An electronic controller must show its type and electrical ratings for as long as it is in use, on the flat side wall of its aluminium housing. Measured from the wall's lower left corner, the free area runs from 0 to 59 mm along and from 2 to 48 mm up, where the housing's rounded edges begin; the wall just beyond the right end is taken. The wall is wiped with alcohol and sits in air of up to 45 °C, and nothing else touches it. Yearly need: 2,000.

The text has to survive alcohol and wiping, so I choose a self-adhesive PET film rather than paper. The film does not protect print on its face, so the ink must resist alcohol too. Printing on film also lets the ratings change without touching the housing, which engraving would not.

The label is 55 x 19 mm. That leaves 4 mm of the free length for placing it by hand, and it stays well inside the flat height, so no edge has to bend round the housing's corners. At 0.1 mm thick it adds almost nothing to the width and gives a cloth little edge to catch.

The corners have a 1 mm radius, because a square corner is the first place to lift. A steel-rule die cuts this plain outline from printed sheet.

CAD program (build123d, mm):

```python
"""Rating label, drawn about its own middle, with its back on z = 0.

The last two values of RATING_LABEL are not used here. They place the label's middle on the wall:
along from the middle of the wall's length, and up from its lower edge.
"""

from build123d import *

LABEL_T, LABEL_R = 0.1, 1
RATING_LABEL = (55, 19, -17.5, 18)
label = RATING_LABEL

with BuildPart() as part:
    with BuildSketch():
        RectangleRounded(*label[:2], LABEL_R)
    extrude(amount=LABEL_T)

result = part.part
```
